Four radial arms, each carrying a shirt board, must be joined to one central hub so that they turn together. The hub has an 80 mm spigot and a flange 120 mm across, tapped for four M10 screws on a 70 mm square. Each arm is 80 mm wide and lies flat on this part, held by four M8 bolts that reach 10 mm below its underside, at 95 and 168 mm from the axis and 25 mm either side of the arm's centreline. A squeegee can press on any board with 150 N, up to 970 mm from the axis. The yearly need is 1,000, for indoor use.

A flat disc does the job: 365 mm across, so that the outer bolts keep metal round them. Thickness is settled at the inner arm bolts. The moment there is 150 × 0.875 = 131 Nm. Counting only a strip as wide as the arm, less two 8 mm holes, 12 mm plate gives 1,536 mm³ and 85 MPa. Plate of 8 mm would reach 192 MPa, close to the yield of S235, and couldn't give the M8 bolts their 10 mm of thread.

The arm holes are tapped, so the arms bolt on from above without nuts. Two more M8 threads per arm, 84 mm out and 47 mm to each side, take screws whose 13 mm heads flank the arm with 0.5 mm to spare. The centre hole is 80.6 mm, an easy fit on the spigot.

The disc is laser-cut, drilled and tapped, then powder coated with threads and seats masked.

The part in CadQuery (millimetres):

```python
"""Lower turntable."""

import cadquery as cq

HUB_D = 80
UNIT_BOLTS = 70
LOWER_D = 365
LOWER_T = 12
ARM_BOLTS = [(x, y) for x in (95, 168) for y in (-25, 25)]
GUIDE_SCREWS = [(84, y) for y in (-47, 47)]  # their heads flank the arm's root
UNIT_HOLES = [(x * UNIT_BOLTS / 2, y * UNIT_BOLTS / 2) for x in (-1, 1) for y in (-1, 1)]
bore = HUB_D + 0.6
# one set of holes for each of the four arms
holes = [
    place
    for x, y in ARM_BOLTS + GUIDE_SCREWS
    for place in ((x, y), (-y, x), (-x, -y), (y, -x))
]

result = (
    cq.Workplane("XY")
    .circle(LOWER_D / 2)
    .extrude(LOWER_T)
    .faces(">Z")
    .workplane()
    .hole(bore)
    .pushPoints(UNIT_HOLES)
    .hole(11)
    .pushPoints(holes)
    .hole(8)
)
```
